Design the stepped gear between motor and differential in a 1/10-scale robot car. Positions are from the car's middle plane, right positive. All teeth are module 0.8, 20°.

- Motor pinion: 17 teeth, from 25 to 31 mm, axis 30.8 mm away.
- Idler: 22 teeth, from −8 to +8 mm, axis 16.4 mm away.
- A fixed 5 mm shaft carries the gear on two ball bearings: 5 × 11 × 4 mm at the right end, 5 × 8 × 2.5 mm at the left.
- The housing stops the bearings at 30.9 and −4.9 mm; leave 0.4 mm at each end.
- The gear goes in from the right through an 18.8 mm bore, which ends at 19.5 mm. Beyond that the room is 51.6 mm in diameter.

The motor stalls at 0.2 N m and runs at up to 15,000 rpm. Greased, closed housing. 100 a year.

The centre distances fix the teeth: 60 for the pinion and 19 for the idler. Stall torque becomes 0.2 × 60 / 17 = 0.71 N m, which puts 93 N on the small teeth. They share 12.5 mm of face with the idler, so the root stress is 93 / (12.5 × 0.8 × 0.31) = 30 MPa. Acetal takes that, runs quietly and needs little grease.

Both gears are one piece, so no joint has to carry the torque. The small end, 16.8 mm over its teeth, passes the 18.8 mm bore. The large gear is 5 mm wide; its teeth see only 29 N.

A neck of 12.8 mm joins them. It lies below the small gear's 13.2 mm root, so the hob can run out over it. The large gear stands 15.5 mm from the small teeth, so their hob must be under 30 mm in diameter; one of 25 mm clears. The 7 mm bore inside leaves a wall of 2.9 mm. Next to the large gear the neck is 15 mm thick for 2 mm of its length. Blank and seats are turned, then each set of teeth is hobbed.

CAD program (CadQuery, mm):

```python
"""Spur gear. Z runs along its shaft from the car's middle plane, left positive, so the brief's positions change sign here."""

import math
import cadquery as cq

WHEEL_BEARING = (5, 11, 4)
GEAR_BEARING = (5, 8, 2.5)
MODULE, BACKLASH = 0.8, 0.1
SPUR_Z = 60
STEP_Z = 19
SPUR_X, STEP_X = (-30.5, -25.5), (-10, 4.5)


def polar(radius, angle):
    return radius * math.cos(math.radians(angle)), radius * math.sin(math.radians(angle))


def turned(outside):
    """A round body from its outside, a list of (diameter, Z) from the low end up."""
    section = [(0, outside[0][1]), *[(d / 2, z) for d, z in outside], (0, outside[-1][1])]
    return cq.Workplane("XZ").polyline(section).close().revolve(360, (0, 0, 0), (0, 1, 0))


def flank(teeth, module, radius, backlash):
    """Half the angle, in degrees, that a 20 degree involute tooth spans at a radius."""
    pitch, pressure = module * teeth / 2, math.radians(20)
    here = math.acos(min(pitch * math.cos(pressure) / radius, 1))
    return math.degrees((math.pi * module / 2 - backlash) / (2 * pitch) + math.tan(pressure) - pressure - math.tan(here) + here)


def spur_teeth(teeth, start, end):
    pitch = MODULE * teeth / 2
    root, tip = pitch - 1.25 * MODULE, pitch + MODULE
    foot = max(root, pitch * math.cos(math.radians(20)))

    def at(k, r, s):
        return polar(r, 360 * k / teeth + s * flank(teeth, MODULE, r, BACKLASH))

    outline = cq.Workplane("XY", origin=(0, 0, start)).moveTo(*at(0, root, -1))
    for k in range(teeth):
        if foot > root:
            outline = outline.lineTo(*at(k, foot, -1))
        outline = (
            outline.threePointArc(at(k, pitch, -1), at(k, tip, -1))
            .threePointArc(polar(tip, 360 * k / teeth), at(k, tip, 1))
            .threePointArc(at(k, pitch, 1), at(k, foot, 1))
        )
        if foot > root:
            outline = outline.lineTo(*at(k, root, 1))
        outline = outline.threePointArc(polar(root, 360 * (k + 0.5) / teeth), at((k + 1) % teeth, root, -1))
    return outline.close().extrude(end - start)


def seat_bore(start, end, low, high):
    """A gear's bore, with a bearing seat at each end."""
    return [
        (low[1] + 0.6, start), (low[1], start + 0.3), (low[1], start + low[2]),
        (9, start + low[2]), (9, start + low[2] + 1), (7, start + low[2] + 1),
        (7, end - high[2]), (high[1], end - high[2]), (high[1], end - 0.3), (high[1] + 0.6, end),
    ]


neck = 12.8
hub = [(15, SPUR_X[1]), (15, SPUR_X[1] + 2), (neck, SPUR_X[1] + 3), (neck, STEP_X[0])]
bore = seat_bore(SPUR_X[0], STEP_X[1], WHEEL_BEARING, GEAR_BEARING)

result = (
    spur_teeth(SPUR_Z, *SPUR_X)
    .union(turned(hub))
    .union(spur_teeth(STEP_Z, *STEP_X))
    .cut(turned(bore))
)
```
